A camera with an infrared ring light looks up through the middle of a robot's steel deck to read codes on racks, and this piece closes that opening against dust and dropped screws. It lies in a round seat 297 mm across and 5 mm deep, must not stand above it, and rests on a ledge that begins at 270 mm diameter; four M4 threads lie on a 283 mm circle, and a clamping ring comes on top. The robot works indoors, and 300 pieces are needed a year.

Glass would be clear and hard, but a dropped tool could shatter it over the camera. Polycarbonate takes the knock. A smoked grade hides the inside and still passes the camera's infrared light.

The disc is routed from 5 mm sheet, which fills the seat flush only at its nominal thickness. Such sheet is sold to about ±5%, so a plain disc could stand up to 0.25 mm above the seat. Its underside therefore has a step from 268 mm diameter outward, routed with the top face on the table to leave 4.8 ± 0.1 mm. At 4.9 mm or less, the rim doesn't stand above the seat even if that is milled 0.1 mm shallow. The thicker middle hangs into the 270 mm opening, with 1 mm free all round. The disc is 296 mm across, so 0.5 mm stays free all round. Over a 20 °C rise it grows about 0.3 mm more than the steel, which that gap takes up. The four holes are 4.5 mm for M4 screws, so the disc can also move a little at its fixings. They leave 4.2 mm of material to the edge, and the clamping ring spreads the screws' force there.

The model, in build123d:

```python
"""Window. Smoked; it passes the infrared of the rack camera's ring light."""

import math
from build123d import *

WINDOW_D, WINDOW_T, WINDOW_SCREW_R = 296, 5, 141.5
WINDOW_STEP_D, WINDOW_RIM_T = 268, 4.8  # the rim is routed from below to 4.8 +-0.1, so that thick sheet doesn't stand above the seat
UP = (Align.CENTER, Align.CENTER, Align.MIN)
DOWN = (Align.CENTER, Align.CENTER, Align.MAX)
CLEAR = {3: 3.4, 4: 4.5, 5: 5.5, 6: 6.6, 8: 9, 10: 11}  # ISO 273 medium


def polar(r, angle, about=(0, 0)):
    return about[0] + r * math.cos(math.radians(angle)), about[1] + r * math.sin(math.radians(angle))


def around(r, count, start=0, about=(0, 0)):
    return [polar(r, start + 360 * k / count, about) for k in range(count)]


def bore(points, d, z, depth, plane=Plane.XY):
    """Holes in the part in hand, from z downward along the plane's normal."""
    with Locations(*(plane.location * Pos(x, y, z) for x, y in points)):
        Cylinder(d / 2, depth, align=DOWN, mode=Mode.SUBTRACT)


with BuildPart() as window:
    Cylinder(WINDOW_D / 2, WINDOW_T, align=UP)
    with BuildSketch():  # the step in the underside
        Circle(WINDOW_D / 2 + 1)
        Circle(WINDOW_STEP_D / 2, mode=Mode.SUBTRACT)
    extrude(amount=WINDOW_T - WINDOW_RIM_T, mode=Mode.SUBTRACT)
    bore(around(WINDOW_SCREW_R, 4, 45), CLEAR[4], WINDOW_T, WINDOW_T)

result = window.part
```
